- Job: hold two drive gearmotors of a pipe crawler and the inner ends of both drive axles, so that their bevel gears stay in mesh.
- Datum: axle line at the crawler's middle; x left, y up, z forward.
- Gearmotors: axes at x ±16.25, faces at z 40; pilot 19.91 x 1.8; M3 threads at (±6.5, ±11.3) from each axis.
- Pinion hubs run in needle bearings 14 x 20 x 16, from z 22 to 38. Pinion heads lie from z 13.8 to 21.7; their teeth sweep a radius of 11.1 at z 19.4 and taper both ways from there, to 8.6 at z 20.9.
- Each axle ends in a ball bearing 12 x 21 x 5, inner face at x ±0.5.
- Bay walls at x ±33, with M3 screws through them at z 36, y ±7.
- A gear guard sits at y 15, with M3 screws at x ±27.5, z 28.
- Load: 18 N m peak an axle, about 1,050 N at the teeth.
- Greased, in dry gas. 200 a year.

The tooth force pushes pinion and axle apart, so one stiff piece should hold both. I mill it from a block of 6061-T6, working from the motor face, both flanks and the top.

The main block is 18 mm thick, which takes the 16 mm needle bearing and the gearhead's pilot in one 19.96 mm bore. The bearing is pressed in, and the pilot centres the motor on the same axis. Block and tongue are 30 mm high, which leaves 5 mm of metal above and below the needle bearings and 4.5 mm round the ball bearings.

The tongue runs back to the axle line between the pinions. Their teeth leave 10.3 mm, so it is 9 mm thick. A ball bearing is pressed 4 mm deep into each face, against a 1 mm web with an 18 mm hole. The bearings stand out 1 mm, where the pinion teeth don't reach.

The flanks clear the bay by 0.05 mm a side and are tapped M3 for the wall screws. The top is tapped for the guard.

The model, in build123d:

```python
"""Bulkhead. Carries both drive motors, a needle bearing behind each pinion, and in its tongue the inner ends of both drive axles, so that part of the tooth forces closes within it, and the bay walls take the rest; X to the left, Y up, Z forward from the block's rear face, which lies 22 in front of the drive axles' line"""

from functools import cache
from math import cos, radians, sin, tan
from build123d import *

THREAD_PITCH = {2: 0.4, 2.5: 0.45, 3: 0.5, 4: 0.7, 5: 0.8, 6: 1, 8: 1.25, 12: 1.75, 16: 1}
TAP_DRILL = {2: 1.6, 2.5: 2.05, 3: 2.5, 4: 3.3, 5: 4.2, 6: 5, 8: 6.8, 12: 10.2, 16: 15}
CLEARANCE = {2: 2.4, 2.5: 2.9, 3: 3.4, 4: 4.5, 5: 5.5, 6: 6.6, 8: 9, 12: 13.5}
DRILL_POINT = 140
LEAD_IN = 0.4
PRESS, SEAT_FIT = 0.04, 0.015  # interference of pressed pieces, and of bearings whose outer ring nothing clamps
BEARINGS = {"6801": (12, 21, 5), "6902": (15, 28, 7), "6804": (20, 32, 7), "608": (8, 22, 7), "6004": (20, 42, 12), "MR128": (8, 12, 3.5), "F688": (8, 16, 5)}
CHAIN_PITCH = 6.35
AXLE_PITCH = 20 * CHAIN_PITCH
GEARHEAD_BAY = (-113, -26, 33)  # rear, front, half width
MOTOR_Y = 16.25
BULKHEAD_X, BULKHEAD_T, BULKHEAD_TOP, TONGUE_HALF, TONGUE_WEB = -105, 18, 15, 4.5, 1
NEEDLE_BEARING = (14, 20, 16)
SHELF_SCREWS = [(-99, 27.5), (-99, -27.5)]
X = Vector(1, 0, 0)
Y = Vector(0, 1, 0)
SIDES = (1, -1)
CUT = Mode.SUBTRACT


def polar(r, angle, about=(0, 0)):
    return (about[0] + r * cos(radians(angle)), about[1] + r * sin(radians(angle)))


def facing(point, way, x=None):
    """A place whose Z points along way, as a screw's head does."""
    return Location(Plane(origin=point, x_dir=x, z_dir=way))


def on_top(points, z):
    return [Pos(x, y, z) for x, y in points]


def outline(*corners, plane=Plane.XY):
    """A polygon; a corner's third number is its radius."""
    with BuildSketch(plane) as sketch:
        with BuildLine():
            Polyline(*[c[:2] for c in corners], close=True)
        make_face()
        for x, y, r in (c for c in corners if len(c) == 3):
            fillet(sketch.vertices().sort_by_distance((x, y, 0))[0], r)
    return sketch.sketch


def half(*corners):
    """The half section (radius, height) of a round piece."""
    return outline(*corners, plane=Plane.XZ)


def point_height(d):
    return d / 2 / tan(radians(DRILL_POINT / 2))


@cache
def tapped(d, depth):
    """A blind thread with the tap drill's hole below it."""
    core, deeper = TAP_DRILL[d], depth + 2 * THREAD_PITCH[d]
    with BuildPart() as hole:
        revolve(half((0, 0), (d / 2, 0), (d / 2, -depth), (core / 2, -depth), (core / 2, -deeper), (0, -deeper - point_height(core))), Axis.Z)
    return hole.part


@cache
def bored(d, depth, lead_in=0):
    mouth = [(d / 2 + lead_in, 0), (d / 2, -lead_in)] if lead_in else [(d / 2, 0)]
    with BuildPart() as hole:
        revolve(half((0, 0), *mouth, (d / 2, -depth), (0, -depth)), Axis.Z)
    return hole.part


def cut(cutter, places):
    with Locations(*places):
        add(cutter, mode=CUT)


BULKHEAD_SCREWS = [(BULKHEAD_X + BULKHEAD_T - 4, s * 7) for s in SIDES]
MOTOR_SCREWS = [polar(13, a) for a in (60, 120, 240, 300)]
BULKHEAD_HALF = GEARHEAD_BAY[2] - 0.05
MOTOR_REACH = BULKHEAD_X + BULKHEAD_T + AXLE_PITCH  # from the gearhead's face to the rear axle
TONGUE_AXLE = BULKHEAD_T - MOTOR_REACH

_, seat_d, _ = BEARINGS["6801"]
with BuildPart() as carrier:
    extrude(outline((-BULKHEAD_HALF, 0), (BULKHEAD_HALF, 0), (BULKHEAD_HALF, BULKHEAD_T), (-BULKHEAD_HALF, BULKHEAD_T), plane=Plane.XZ), BULKHEAD_TOP, both=True)
    with BuildSketch(Plane.YZ):
        add(outline((-BULKHEAD_TOP, 0), (-BULKHEAD_TOP, TONGUE_AXLE), (BULKHEAD_TOP, TONGUE_AXLE), (BULKHEAD_TOP, 0)))
        with Locations((0, TONGUE_AXLE)):
            Circle(BULKHEAD_TOP)
    extrude(amount=TONGUE_HALF, both=True)
    for s in SIDES:
        flank = facing((s * TONGUE_HALF, 0, TONGUE_AXLE), s * X)
        cut(bored(seat_d - SEAT_FIT, TONGUE_HALF - TONGUE_WEB / 2, LEAD_IN), [flank])
        cut(bored(18, TONGUE_HALF), [flank])
        cut(bored(NEEDLE_BEARING[1] - PRESS, BULKHEAD_T, LEAD_IN), [Pos(s * MOTOR_Y, 0, BULKHEAD_T)])
        cut(bored(CLEARANCE[3], BULKHEAD_T), on_top([(s * MOTOR_Y + x, y) for x, y in MOTOR_SCREWS], BULKHEAD_T))
        cut(tapped(3, 6.3), [facing((s * BULKHEAD_HALF, y, x - BULKHEAD_X), s * X) for x, y in BULKHEAD_SCREWS])
    cut(tapped(3, 5), [facing((y, BULKHEAD_TOP, x - BULKHEAD_X), Y) for x, y in SHELF_SCREWS])

result = carrier.part
```
